- This piece holds an adjustable shoe that ends the opening swing of an air-driven door.
- It sits in the inside corner of an aluminium angle. Datum: x from the angle's upright face, z from the underside of its flange, y from the frame's outer face.
- Two M5 screws pass through it into the frame at y = 6.35, z = -25.65 and -36.65.
- The angle's root may keep a trace of its fillet.
- The shoe is 25 wide and seats upwards at z = -7. Two M5 screws from above hold it, at x = 22.2 and 33.7. It must be settable 1.5 mm either way from y = 1.5; its front edge is 4.5 ahead of its screws.
- The flange above covers x = 0 to 13.65.
- A rod pulls the shoe towards -y with 370 N, at x = 28, z = -23.8.
- If the shoe's screws slip, it must still be caught.
- Needed: 120 a year.

The shoe hangs out from the angle's upright, so the block is an L: a foot 8 thick and 43.5 high on the upright, and an arm 7 thick reaching out 40.5. The pull bends the arm with 370 N x 20 mm = 7.4 N m, about 20 MPa across its 17.5 mm width. It acts 20 mm below the arm's middle, so it also twists the arm with about as much: some 34 MPa of shear. 6061-T6 carries both. An inside radius of 4.5 eases the root.

Two slots 5.5 wide give the shoe its 1.5 mm each way. Friction alone holds it there, so I leave a lip along the front that hangs 5 mm below the seat. A shoe that slips comes to rest on the lip just before its screws reach the slots' ends. The outer corner is cut off by 1 mm to clear what is left of the angle's root. Outline and lip are milled from the back, the slots from the top and the screw holes from the side; then it is nickel plated.

The part in FreeCAD (millimetres):

```python
"""Stop block."""

import math

import FreeCAD as App
import Part
from FreeCAD import Vector

CLEAR = {3: 3.4, 4: 4.5, 5: 5.5}
EDGE = 0.8                          # chamfer on the edges that a hand meets
PLATE_L = 228.6
PLATE_T = 12.7
PLATE_END = PLATE_L / 2
STOP_SCREW_ZS = (41, 52)
SIDE_T = 6.35
LEG_X = PLATE_END + SIDE_T
LEG_T = 6.35                        # wall of the angle
LEG_TOP = 84
FLANGE_UNDER = LEG_TOP - LEG_T
CYL_OUT = 34.3                      # from the leg's outer face to the cylinder's axis
CYL_X = LEG_X + CYL_OUT
STOP_X = LEG_X + LEG_T
STOP_L, STOP_T, STOP_FRONT, STOP_BACK = 40.5, 12, -7, 10.5
STOP_FOOT_T, STOP_FOOT_L, STOP_FOOT_BACK = 8, 43.5, 13
STOP_ARM_T, STOP_RELIEF, STOP_ROOT_R = 7, 1, 4.5            # the relief clears what is left of the angle's root
STOP_LIP = 2.5                                              # the lip catches the shoe at the end of its slots
STOP_OUTLINE, STOP_ARM_OUTLINE = ([(0, -STOP_FOOT_L), (STOP_FOOT_T, -STOP_FOOT_L), (STOP_FOOT_T, -t, STOP_ROOT_R), (STOP_L, -t), (STOP_L, 0), (STOP_RELIEF, 0), (0, -STOP_RELIEF)]
                                  for t in (STOP_T, STOP_ARM_T))
STOP_Y, STOP_PITCH, STOP_SETTING = 1.5, 11.5, 1.5
STOP_SLOTS = [(CYL_X - STOP_X + k * STOP_PITCH / 2, STOP_Y) for k in (-1, 1)]


def outline(corners, y):
    """A closed outline at y through corners (x, z), or (x, z, radius) where one is rounded."""
    points = [Vector(c[0], y, c[1]) for c in corners]
    edges = []
    last = points[0]
    for i, c in enumerate(corners[1:], 1):
        p = points[i]
        if len(c) > 2:
            r = c[2]
            a = (points[i - 1] - p).normalize()
            b = (points[(i + 1) % len(points)] - p).normalize()
            half = a.getAngle(b) / 2
            start = p + a * (r / math.tan(half))
            end = p + b * (r / math.tan(half))
            middle = p + (a + b).normalize() * (r / math.sin(half) - r)
            edges.append(Part.LineSegment(last, start).toShape())
            edges.append(Part.Arc(start, middle, end).toShape())
            last = end
        else:
            edges.append(Part.LineSegment(last, p).toShape())
            last = p
    edges.append(Part.LineSegment(last, points[0]).toShape())
    return Part.Face(Part.Wire(edges))


def slot(x, y, travel, d, depth):
    """A slot along y, centred on (x, y), from z = 0 down."""
    r = d / 2
    low, high = y - travel / 2, y + travel / 2
    wire = Part.Wire([
        Part.LineSegment(Vector(x + r, low, 0), Vector(x + r, high, 0)).toShape(),
        Part.Arc(Vector(x + r, high, 0), Vector(x, high + r, 0), Vector(x - r, high, 0)).toShape(),
        Part.LineSegment(Vector(x - r, high, 0), Vector(x - r, low, 0)).toShape(),
        Part.Arc(Vector(x - r, low, 0), Vector(x, low - r, 0), Vector(x + r, low, 0)).toShape(),
    ])
    return Part.Face(wire).extrude(Vector(0, 0, -depth))


PX = Vector(1, 0, 0)

block = outline(STOP_ARM_OUTLINE, STOP_FOOT_BACK).extrude(Vector(0, STOP_FRONT - STOP_FOOT_BACK, 0))
block = block.cut(Part.makeBox(STOP_L, STOP_FOOT_BACK, STOP_FOOT_L, Vector(STOP_FOOT_T, STOP_BACK, -STOP_FOOT_L)))
lip = outline(STOP_OUTLINE, STOP_FRONT + STOP_LIP).extrude(Vector(0, -STOP_LIP, 0))
block = block.fuse(lip).removeSplitter()

chamfer = Part.Face(Part.makePolygon([
    Vector(0, STOP_FRONT, 0),
    Vector(0, STOP_FRONT + EDGE, 0),
    Vector(0, STOP_FRONT, -EDGE),
    Vector(0, STOP_FRONT, 0),
]))
block = block.cut(chamfer.extrude(PX * STOP_L))

for x, y in STOP_SLOTS:
    block = block.cut(slot(x, y, 2 * STOP_SETTING, CLEAR[5], STOP_ARM_T))
for z in STOP_SCREW_ZS:
    block = block.cut(Part.makeCylinder(CLEAR[5] / 2, STOP_FOOT_T, Vector(0, PLATE_T / 2, z - FLANGE_UNDER), PX))

result = block.removeSplitter()
Part.show(result)
```
